This part joins a robot's wheel to its drive axle and is the surface on which the axle's oil seal runs.

Along the axle, from the bearing's inner ring at z = 0, outward:
- Axle 20 mm, ending at z = 18 with an M8 thread; key 6 x 6 x 16 mm from 1 to 17.
- A 23 x 4 mm washer under the M8 screw must clamp this part against the bearing.
- Seal for a 32 mm shaft, z = 4 to 11, in a fixed boss that ends at 11.
- Rim: back face at z = 24, centring bore 50 mm and 4 mm deep, six M6 screws on an 84 mm circle, put in from outside.
- Peak torque 50 N m; wheel load with shocks 560 N at z = 37.
- Mud and water outside the seal.
- 200 a year.

The key decides the material. It stands 2.5 mm out of the axle and pushes with 50 / 0.01 = 5,000 N on about 10 x 2.5 mm of keyway, roughly 200 MPa, which leaves little in common 6061. I turn the hub from 7075 and broach the keyway.

A lip seal would soon cut a groove in bare aluminium, so the hub is hard-anodised, 0.05 mm thick, and its nose then polished, as the raw layer would wear the lip. Half of the layer grows outward, which adds 0.05 mm to the spigot and takes as much from the bore. That is more than the spigot's 0.03 mm of play, so spigot, bore, keyway and threads are masked. The 32 mm nose has a slope at its tip that opens the lip as the hub slides in.

The flange is 100 mm wide and runs from z = 14 to 24, 3 mm clear of the fixed boss. Its 10 mm take the M6 threads right through; each screw passes only 50 / 0.042 / 6 = 200 N. A 50 mm spigot, 3 mm high, centres the rim, so the screws need not. The washer sits in a 30 mm recess whose floor lies at z = 19, 1 mm beyond the axle's end, so the screw clamps the hub and not the axle.

The model, in build123d:

```python
"""Wheel hub. z runs outward; z = 28 here is the brief's z = 0, the face of the bearing's inner ring."""

import math
from functools import cache
from build123d import *

def sin(a):
    return math.sin(math.radians(a))


def cos(a):
    return math.cos(math.radians(a))


RIM_WEB = (52, 60)
RIM_PCD = 84
RIM_PILOT = 50
AXLE_D = 20
HUB_Z = (28, 42, 47, 55)
HUB_NOSE = 32
HUB_FLANGE = 100
AXLE_KEYWAY = (6, 12.8)
SLIP = 0.03
LEAD_IN = 0.5
UP = (0, 0, 1)
BELOW = (Align.CENTER, Align.CENTER, Align.MAX)


def facing(point, way, across=None):
    return Plane(origin=point, x_dir=across, z_dir=way).location


def circle_of(pcd, count, z=0, way=UP, start=45, about=(0, 0)):
    return [facing((about[0] + pcd / 2 * cos(a), about[1] + pcd / 2 * sin(a), z), way) for a in (start + 360 * k / count for k in range(count))]


def deeper(places, depth):
    return [place * Pos(0, 0, -depth) for place in places]


RIM_SEATS = circle_of(RIM_PCD, 6, RIM_WEB[1], start=30)


def drilled(places, d, depth):
    with Locations(*places):
        Cylinder(d / 2, depth, align=BELOW, mode=Mode.SUBTRACT)


def turned(*profile, mode=Mode.ADD):
    """Revolves a profile of (diameter, z) about z."""
    with BuildSketch(Plane.XZ) as half:
        Polygon(*[(d / 2, z) for d, z in profile], align=None)
    revolve(half.sketch, Axis.Z, mode=mode)


def slab(wide, long, z0, z1, corner=0, at=(0, 0), mode=Mode.ADD):
    with BuildSketch(Plane.XY.offset(z0)) as plan:
        with Locations(at):
            RectangleRounded(wide, long, corner) if corner else Rectangle(wide, long)
    extrude(plan.sketch, z1 - z0, mode=mode)


def keyway(wide, to, z0, z1):
    slab(to, wide, z0, z1, at=(to / 2, 0), mode=Mode.SUBTRACT)


@cache
def make_wheel_hub():
    c = LEAD_IN
    nose, flange, floor, end = HUB_Z
    with BuildPart() as hub:
        turned((0, nose), (HUB_NOSE - 3, nose), (HUB_NOSE, nose + 2.5), (HUB_NOSE, flange), (HUB_FLANGE - 2 * c, flange), (HUB_FLANGE, flange + c),
               (HUB_FLANGE, RIM_WEB[0]),
               (RIM_PILOT - SLIP, RIM_WEB[0]), (RIM_PILOT - SLIP, end - c), (RIM_PILOT - SLIP - 2 * c, end), (0, end))
        turned((0, nose), (AXLE_D + 2 * c, nose), (AXLE_D, nose + c), (AXLE_D, floor), (30, floor), (30, end), (0, end), mode=Mode.SUBTRACT)
        keyway(*AXLE_KEYWAY, nose, floor)
        drilled(deeper(RIM_SEATS, RIM_WEB[1] - RIM_WEB[0]), 6, RIM_WEB[0] - flange)
    return hub.part


result = make_wheel_hub()
```
